Inside the hollow bottom rail of a room-divider panel, something must receive the two bolts that hold a cross foot. Take the foot's centre as datum. The M6 x 20 bolts come up at 10 mm either side of it along the rail, through 12.5 mm of washer, foot, 20 mm wide spacer and rail. An M4 x 8 screw comes up through the rail's 2 mm aluminium wall 30 mm from the datum, towards the rail's middle, and stays in when the foot is taken off. The rail is 23 mm wide inside, a little less at the floor, and 14 mm high. On the side away from the rail's middle, a corner's leg begins 20 mm from the datum. The part goes in from the rail's open end. The foot can rock about the rail's length with up to 30 Nm. It is dry indoors, and 24,000 are wanted a year.

Loose nuts can't be reached inside a closed rail, so one tapped steel plate takes all three screws. It is blanked from S235 strip, drilled, tapped, tumbled and zinc plated.

At 6 mm it is one bolt diameter thick. The bolts have 7.5 mm left after the clamped stack, so they fill the thread. With the foot's spacer pivoting about 10 mm off the centre line, 30 Nm pulls each bolt with 1,500 N, about 75 MPa in an M6.

The width is 21 mm, so the plate bears close to both side walls and hardly bends the thin aluminium between them. It is 56 mm long and sits off centre, from 18 mm on the corner's side to 38 mm on the other. That clears the corner's leg by 2 mm and takes in the M4 hole, which keeps the threads in line while the bolts are out. The corners are rounded to 3 mm.

CAD program (CadQuery, mm):

```python
"""Nut plate."""

import cadquery as cq

BOLT_D = 6
BOLT_PITCH = 20
PLATE_L, PLATE_W, PLATE_T, PLATE_R = 56, 21, 6, 3  # the nut plate spans the rail's sole from wall to wall
KEEPER_D = 4
KEEPER_X = 1.5 * BOLT_PITCH  # from the foot, toward the middle of the rail

plate = (
    cq.Workplane("XY")
    .center(BOLT_PITCH / 2, 0)
    .rect(PLATE_L, PLATE_W)
    .extrude(PLATE_T)
    .edges("|Z")
    .fillet(PLATE_R)
)
bolt_holes = (
    cq.Workplane("XY")
    .pushPoints([(-BOLT_PITCH / 2, 0), (BOLT_PITCH / 2, 0)])
    .circle(BOLT_D / 2)
    .extrude(PLATE_T)
)
keeper_hole = cq.Workplane("XY").center(KEEPER_X, 0).circle(KEEPER_D / 2).extrude(PLATE_T)

result = plate.cut(bolt_holes).cut(keeper_hole)
```
